Carries the wrist of a small robot and houses its two motors. Datum: the roll axis z; the wrist's pitch axis runs along y at z = 270.

- Roll reducer: 50 mm output at z = 93, eight M3 threads on a 44 mm circle; its fixed flange is 74 mm across. The elbow ends at z = 74.
- Pitch reducer: body 54 mm across, flange 70 x 3 seated at y = 39, six M3 on a 63 mm circle.
- Opposite it, a 42 x 7 mm bearing at y = −41 to −34, true to the reducer.
- The wrist between them is 64 mm across and pitches ±121°.
- Motors: 28 mm square, 74 and 55 long, across the arm at (±18, 174) in x and z. Each drives a belt on its own side. They need access.
- A cable tube, 19.2 mm across, comes through on the roll axis. Its pilot is 23 mm across; its flange, 37 x 3, seats at z = 99 with four M3 on a 30 mm circle.
- Motor plates: two M3 each, at x = 38, z = 162 and 186 on the +y side, and at x = −38 on the −y side.
- Each open side, at y = ±41, takes a cover on four M3 at (±36, 87) and (±34, 238) in x and z, and a connector block on two M3 at (±27, 94).
- Inside, an M4 earth screw at (−38, 149), from −y, and an M3 screw for a cable clip at (−37, 159), from +y.
- The wrist's end stop is a TPU cap that snaps into a 50 mm hole in a wall at z = 196 to 200.
- Origin gauges: 3 mm holes at (0, 306) in the −y cheek, and at y = 0 and −21, z = 90 in the +x side.
- Peaks: 54 N m bending, 23 N m twisting.
- Yearly need: 1,500.

The wrist wants a bearing on both sides, so the front is a fork; the motors want access from both sides, so the rear is a frame open toward ±y, to be closed by covers. I cast both in one piece of A356, in a permanent die. Sand cores form the fork's gap and the hollow round the roll reducer.

The fork is 66 mm wide inside, 2 mm beyond the wrist's 64. Its cheeks are 8 mm thick, with 3 mm pockets between ribs. The pitch reducer's bore and the bearing seat opposite are bored in line from one side, so they can't disagree.

The frame's long walls taper from 5.5 mm in the middle to about 3.8 at the open sides. A 4 mm front wall closes the frame against the fork, and its 50 mm hole lets a key reach the roll reducer's eight screws. They clamp a 6 mm web, which also locates the cable tube. Ribs on the side walls seat the motor plates at y = ±29.

The part in build123d (millimetres):

```python
"""Forearm."""

import math
from collections import namedtuple
from functools import cache
from build123d import *

FOREARM = 270
DRAFT = 1.2  # degrees, castings and mouldings
STOCK, CORE_STOCK = 1.5, 2  # left on cast faces that are machined: those from the die, those from a sand core
LEAD_IN = 0.4  # chamfer on seats and shaft ends
H7 = 0.012
PITCH = {2.5: 0.45, 3: 0.5, 4: 0.7, 5: 0.8, 6: 1, 8: 1.25}
CLEAR = {2.5: 2.9, 3: 3.4, 4: 4.5, 5: 5.5, 8: 9}
ORIGIN_PIN = 3
WAYS = {"+X": (1, 0, 0), "-X": (-1, 0, 0), "+Y": (0, 1, 0), "-Y": (0, -1, 0), "+Z": (0, 0, 1), "-Z": (0, 0, -1)}
Reducer = namedtuple("Reducer", "name ratio od flange pcd n body depth out out_d out_pcd out_n out_m bore shaft tail in_d in_pcd grams spigot", defaults=(0,))
SIZE_14 = Reducer("sealed hollow strain wave reducer, size 14, 80 to 1, 7.8 N m, bore 20 to order", 80, 74, 7, 64, 8, 54, 26, 19, 50, 44, 8, 3, 20, 25, 32.5, 32, 26, (490, 150, 70))
FLAT_14 = Reducer("sealed flat strain wave reducer with input shaft, size 14, 50 to 1, 5.4 N m", 50, 70, 3, 63, 6, 54, 0, 25, 45, 34, 8, 3, 0, 6, 7.5, 0, 0, (235, 130, 5))
OUTPUT_PILOT = 2.5  # how far an output reaches into the link that it carries
NOSE = 7
BELTS = {"J1": (44, 36, 72), "J2": (44, 36, 100), "J3": (44, 36, 119), "J4": (36, 36, 64), "J5": (24, 16, 85), "J6": (16, 16, 81)}
BELT_PITCH = 3
THIN_BEARING = (30, 42, 7)


def pitch_radius(teeth):
    return teeth * BELT_PITCH / (2 * math.pi)


def centre_distance(joint):
    driven, driver, teeth = BELTS[joint]
    step, c = pitch_radius(driven) - pitch_radius(driver), 50
    for _ in range(20):
        a = math.asin(step / c)
        c = ((teeth - (driven + driver) / 2) * BELT_PITCH - 2 * a * step) / (2 * math.cos(a))
    return c


def polar(r, degrees, centre=(0, 0)):
    return centre[0] + r * math.cos(math.radians(degrees)), centre[1] + r * math.sin(math.radians(degrees))


def ring(pcd, n, start=0, centre=(0, 0)):
    return [polar(pcd / 2, start + 360 * k / n, centre) for k in range(n)]


def flange_holes(unit, centre=(0, 0), turn=0):
    return ring(unit.pcd, unit.n, 180 / unit.n + turn, centre)


def output_holes(unit, centre=(0, 0)):
    return ring(unit.out_pcd, unit.out_n, 0, centre)


def against(centre, big, degrees, r):
    """A corner of radius r that lies just outside a circle."""
    return *polar(big + abs(r) + 0.2, degrees, centre), r


def oblong(u0, u1, v0, v1, r):
    """An outline is a list of circles (u, v, radius), anticlockwise, joined by tangents; a negative radius is hollow."""
    return [(u1 - r, v0 + r, r), (u1 - r, v1 - r, r), (u0 + r, v1 - r, r), (u0 + r, v0 + r, r)]


Guard = namedtuple("Guard", "d wall length pilot seat flange thick")
J4_TUBE = Guard(SIZE_14.bore - 0.8, 0.8, 73, 23, 5.5, 37, 3)
J4_TUBE_SCREWS = ring(30, 4, 45)
ELBOW_FRONT = 74
J5_AT = (0, FOREARM)
FORE_START = 76
FORE_WEB = 99
FORE_WALL_Z = 196
FORK_Z = 200
FORE_HALF = 48
FORE_SIDE = 41
FORK_IN = 33
FORE_NOSE = [(FORE_HALF - 40, 220, 40), (*J5_AT, 43.5), (40 - FORE_HALF, 220, 40)]
FORE_COVER_SCREWS = [(36, 87), (-36, 87), (34, 238), (-34, 238)]
FORE_COVER_GATE = (20, FORE_START + 1.2)
FORK_POCKETS = [oblong(14, 44, 207, 229, 3), [(40.5, 244.5, 2), against(J5_AT, 36, 342, 2), (*J5_AT, -36), against(J5_AT, 36, 318, 2)]]
WINDOW_Z = 94
BLOCK_SCREWS = [(-27, WINDOW_Z), (27, WINDOW_Z)]
ACCESS_D = 50
J4_ORIGIN, J5_ORIGIN_R = [(0, 90), (-21, 90)], 36
FORE_EARTH = (-38, 149)
J5_BELT_WAY, J6_BELT_WAY = 280.7, 259.3
J5_MOTOR, J6_MOTOR = polar(centre_distance("J5"), J5_BELT_WAY, J5_AT), polar(centre_distance("J6"), J6_BELT_WAY, J5_AT)
LEDGE = 29
WRIST_PLATE_SCREWS = [(20, -12), (20, 12)]
J5_SEAT = 39
CLIP_ARM = 12
FORE_CLIP = (-29, 150)
FORE_CLIP_WAY = 220


def clip_screw(eye, way):
    return polar(CLIP_ARM, way - 90, eye)


def point(way, level, spot):
    """A point on the face across `way` at `level`; spot gives its other two coordinates in the order x, y, z."""
    p = list(spot[:2])
    p.insert("XYZ".index(way[-1]), level)
    return tuple(p)


def facing(way, level=0, spot=(0, 0)):
    return Plane(point(way, level, spot), x_dir=(0, 1, 0) if "X" in way else (1, 0, 0), z_dir=WAYS[way])


def outline(circles, inset=0.0, way="+Z"):
    """The sketch of an outline, for a plane that faces `way`."""
    if way in ("+Y", "-Z", "-X"):
        circles = [(u, -v, r) for u, v, r in reversed(circles)]
    circles = [(Vector(u, v), r - inset) for u, v, r in circles]
    with BuildSketch(mode=Mode.PRIVATE) as sketch:
        if len(circles) == 1:
            with Locations(circles[0][0]):
                Circle(circles[0][1])
        else:
            pairs = list(zip(circles, circles[1:] + circles[:1]))
            normals = [math.degrees(math.atan2((b - a).Y, (b - a).X) - math.acos((ra - rb) / (b - a).length)) for (a, ra), (b, rb) in pairs]
            with BuildLine():
                for k, ((a, ra), (b, rb)) in enumerate(pairs):
                    first, last = normals[k - 1], normals[k]
                    sweep_angle = (last - first) % 360 if ra > 0 else -((first - last) % 360)
                    ThreePointArc(*(a + polar(ra, first + sweep_angle * t) for t in (0, 0.5, 1)))
                    Line(a + polar(ra, last), b + polar(rb, last))
            make_face()
    face = sketch.face()
    return face if face.normal_at().Z > 0 else -face


def pad(circles, start, end, axis="Y", inset=0.0, taper=DRAFT, edge=0.0, mode=Mode.ADD):
    """Extrudes an outline along an axis from start to end (or to two ends), narrowing by the draft; edge rounds the end."""
    halves = []
    for stop in end if isinstance(end, tuple) else (end,):
        way = ("+" if stop > start else "-") + axis
        with BuildPart(mode=Mode.PRIVATE) as half:
            extrude(outline(circles, inset, way), abs(stop - start))
            if taper:
                draft([f for f in half.faces() if abs(f.normal_at().Z) < 0.5], Plane.XY, taper)
            if edge:
                fillet(half.faces().sort_by(Axis.Z)[-1].edges(), edge)
        halves.append(half.solid().moved(facing(way, start).location))
    add(halves[0].fuse(*halves[1:]) if halves[1:] else halves[0], mode=mode)


def pocket(circles, start, end, axis="Y", **more):
    pad(circles, start, end, axis, mode=Mode.SUBTRACT, **more)


def rod(d, start, end, axis="Z", spots=((0, 0),), mode=Mode.ADD):
    add([Solid.make_cylinder(d / 2, abs(end - start), facing("+" + axis, min(start, end), spot)) for spot in spots], mode=mode)


def turned(profile, planes=(Plane.XY,), mode=Mode.ADD):
    """Revolves a profile of (radius, z) about the normal of each plane."""
    with BuildPart(mode=Mode.PRIVATE) as body:
        with BuildSketch(Plane.XZ):
            Polygon(*profile, align=None)
        revolve(axis=Axis.Z)
    add([body.solid().moved(plane.location) for plane in planes], mode=mode)


Cut = namedtuple("Cut", "kind name way level spots d depth cored", defaults=(0,))


def faced(name, way, level, circles, tool=50, stock=4):
    """A flat face or pocket floor at `level`, inside an outline."""
    return Cut("face", name, way, level + int(way[0] + "1") * stock, circles, tool, stock)


def bored(name, way, level, spot, d, depth, cored=0):
    """A seat to H7 with a lead-in; cored is the hole that is there before."""
    return Cut("bore", name, way, level, [spot], d, depth, cored)


def recessed(name, way, level, spot, d, depth, cored=0):
    return Cut("recess", name, way, level, [spot], d, depth, cored)


def nose_floor(way, level, spot, unit, stock=STOCK, spare=6):
    """The floor that a reducer's nose and seal run against, faced to `level`."""
    return recessed("floor under the reducer's nose", way, level + int(way[0] + "1") * stock, spot, unit.out_d + NOSE + spare, stock)


def drilled(name, way, level, spots, d, depth):
    return Cut("drill", name, way, level, spots, d, depth)


def sunk(name, way, level, spots, d, depth):
    return Cut("sink", name, way, level, spots, d, depth)


def reamed(name, way, level, spots, d, depth):
    return Cut("ream", name, way, level, spots, d, depth)


def tapped(name, way, level, spots, m, depth):
    return Cut("tap", name, way, level, spots, m, depth)


def pilot_hole(cut):
    """Diameter and depth of the drill that goes first."""
    if cut.kind == "tap":
        return round(cut.d - PITCH[cut.d], 2), cut.depth + 2 * PITCH[cut.d]
    return (round(cut.d - 0.2, 1), cut.depth + 0.8) if cut.kind == "ream" else (cut.d, cut.depth)


DRILL_POINT = math.tan(math.radians(20))  # of a 140 degree drill, for each mm of radius


def machine(cuts):
    for cut in cuts:
        r, floor = cut.d / 2, -cut.depth
        if cut.kind == "face":
            pocket(cut.spots, cut.level, cut.level + int(cut.way[0] + "1") * floor, cut.way[1], taper=0)
            continue
        if cut.kind == "arc":
            with BuildSketch(Plane.XY.offset(cut.level), mode=Mode.PRIVATE) as track:
                SlotArc(Edge.make_three_point_arc(*cut.spots), cut.d)
            extrude(track.sketch, floor, dir=WAYS[cut.way], mode=Mode.SUBTRACT)
            continue
        if cut.kind == "round":  # a face round a hub, which is left standing
            turned([(cut.cored / 2, 0), (r, 0), (r, floor), (cut.cored / 2, floor)], [facing(cut.way, cut.level, cut.spots[0])], Mode.SUBTRACT)
            continue
        if cut.kind in ("bore", "lead_in"):
            wall = [(r + LEAD_IN, 0), (r, -LEAD_IN), (r, floor), (0, floor)]
        elif cut.kind in ("recess", "sink", "line_bore"):
            wall = [(r, 0), (r, floor), (0, floor)]
        else:
            d, depth = pilot_hole(cut)
            wall = [(r, 0), (r, floor), *([(d / 2, floor), (d / 2, -depth)] if d < cut.d else []), (0, -depth - DRILL_POINT * d / 2)]
        turned([(0, 0), *wall], [facing(cut.way, cut.level, spot) for spot in cut.spots], Mode.SUBTRACT)


J4_FACE = ELBOW_FRONT + SIZE_14.out
FORE_CLIP_SCREW = clip_screw(FORE_CLIP, FORE_CLIP_WAY)


def fore_outline(start):
    return [(FORE_HALF - 5, start + 5, 5), *FORE_NOSE, (5 - FORE_HALF, start + 5, 5)]


def wrist_plate_screws(side):
    x, z = J5_MOTOR if side > 0 else J6_MOTOR
    return [(x + side * u, z + v) for u, v in WRIST_PLATE_SCREWS]


@cache
def forearm_cores():
    """Sand cores for the gap of the fork, with the access hole, and for the skirt round the J4 reducer."""
    with BuildPart() as fork:
        pad(oblong(-FORK_IN, FORK_IN, FORK_Z, 335, 5), -65, 65, "X", taper=0)
        rod(ACCESS_D, FORE_WALL_Z - 12, FORK_Z + 1)
        with BuildSketch(Plane.XZ):  # bevels that let the tool pass the edges of the front wall
            Polygon((FORE_HALF - 8, FORK_Z), (FORE_HALF + 17, FORK_Z - 11), (FORE_HALF + 17, FORK_Z), align=None)
            mirror(about=Plane.YZ)
        extrude(amount=FORK_IN - 8, both=True)
        rod(FLAT_14.body - 5, 0, FORE_SIDE + STOCK, "Y", [J5_AT])
        for shape in FORK_POCKETS + [[(-x, z, r) for x, z, r in reversed(shape)] for shape in FORK_POCKETS]:  # pockets between the ribs of the cheeks
            pad(shape, -FORK_IN - 3, FORK_IN + 3, taper=0)
    with BuildPart() as skirt:
        turned([(0, FORE_START - 25), (38, FORE_START - 25), (38, J4_FACE - 6), (36.5, J4_FACE - OUTPUT_PILOT - CORE_STOCK), (0, J4_FACE - OUTPUT_PILOT - CORE_STOCK)])
    return fork.part, skirt.part


@cache
def forearm_pattern():
    side, inner = FORE_SIDE + STOCK, FORE_HALF - 5.5
    with BuildPart() as room:
        pad(oblong(-inner, inner, FORE_WEB + 2, FORE_WALL_Z, 5), 0, (-side - 1, side + 1), taper=-DRAFT)
        for s in (-1, 1):  # ribs that carry the motor plates
            for x, z in wrist_plate_screws(s):
                pocket([(x, z, 4.6), (s * FORE_HALF, z, 4.6)], 0, (-s * 3, s * (LEDGE + STOCK)))
        pocket([(*FORE_EARTH, 4.6), (-FORE_HALF, FORE_EARTH[1], 4.6)], 0, (3, -LEDGE - STOCK))
        pocket([(*FORE_CLIP_SCREW, 4.6), (-FORE_HALF, FORE_CLIP_SCREW[1], 4.6)], 0, (-3, LEDGE + STOCK))
    with BuildPart() as forearm:
        pad(fore_outline(FORE_START - 2.2), 0, (-side, side))
        add(room.part, mode=Mode.SUBTRACT)
    return forearm.part


@cache
def forearm_casting():
    with BuildPart() as forearm:
        add(forearm_pattern())
        add(forearm_cores(), mode=Mode.SUBTRACT)
    return forearm.part


FOREARM_CUTS = [
    *[cut for way, s in (("+Y", 1), ("-Y", -1)) for cut in (
        faced("side", way, s * FORE_SIDE, oblong(-75, 75, 45, 345, 26)),
        sunk("relief for the gate of the cover", way, s * FORE_SIDE, [FORE_COVER_GATE], 4, 0.3),
        faced("seat of the motor plate", way, s * LEDGE, oblong(s * 35 - 8.6, s * 35 + 8.6, 143, FORE_WALL_Z - 0.5, 3.2), 6, 12),
        tapped("motor plate screws", way, s * LEDGE, wrist_plate_screws(s), 3, 7.5),
        tapped("cover and block screws", way, s * FORE_SIDE, FORE_COVER_SCREWS + BLOCK_SCREWS, 3, 9.5))],
    recessed("seat of the J5 reducer", "+Y", FORE_SIDE, J5_AT, FLAT_14.od + 1, FORE_SIDE - J5_SEAT, FLAT_14.body - 6),
    bored("J5 reducer bore", "+Y", J5_SEAT, J5_AT, FLAT_14.body, 7, FLAT_14.body - 6),
    tapped("reducer screws", "+Y", J5_SEAT, flange_holes(FLAT_14, J5_AT, J5_BELT_WAY), 3, 7.5),
    Cut("line_bore", "bearing seat, in line with the reducer", "+Y", -FORK_IN, [J5_AT], THIN_BEARING[1] + H7, 10.5),
    Cut("lead_in", "bearing seat", "-Y", -FORE_SIDE, [J5_AT], THIN_BEARING[1] + H7, 1),
    faced("inside of the rear wall", "-Y", 26, oblong(-34, 34, FORE_WEB, FORE_WEB + 18, 8.2), 16, 67),
    faced("rear face", "-Z", FORE_START, oblong(-75, 75, -70, 70, 26)),
    recessed("room for the J4 reducer", "-Z", FORE_START, (0, 0), SIZE_14.od + 3, 7, SIZE_14.od),
    nose_floor("-Z", J4_FACE - OUTPUT_PILOT, (0, 0), SIZE_14, CORE_STOCK),
    bored("pilot of the J4 output", "-Z", J4_FACE - OUTPUT_PILOT, (0, 0), SIZE_14.out_d, OUTPUT_PILOT),
    drilled("output screws", "-Z", J4_FACE, output_holes(SIZE_14), CLEAR[3], 8),
    drilled("cable way", "-Z", J4_FACE, [(0, 0)], J4_TUBE.pilot - 0.5, 9),
    Cut("line_bore", "seat of the guard tube, in line with the pilot", "-Z", J4_FACE, [(0, 0)], J4_TUBE.pilot, 8, J4_TUBE.pilot - 0.5),
    tapped("guard tube screws", "-Z", J4_FACE, J4_TUBE_SCREWS, 3, 7.5),
    reamed("origin hole", "-Y", -FORE_SIDE, [(0, FOREARM + J5_ORIGIN_R)], ORIGIN_PIN, 9),
    tapped("earth screw", "-Y", -LEDGE, [FORE_EARTH], 4, 7.5),
    tapped("cable clip", "+Y", LEDGE + STOCK, [FORE_CLIP_SCREW], 3, 7.5),
    reamed("holes for the J4 origin gauge", "+X", FORE_HALF, J4_ORIGIN, ORIGIN_PIN, 6),
]
blank = forearm_casting()
cuts = FOREARM_CUTS

with BuildPart() as piece:
    add(blank)
    machine(cuts)

result = piece.part
```
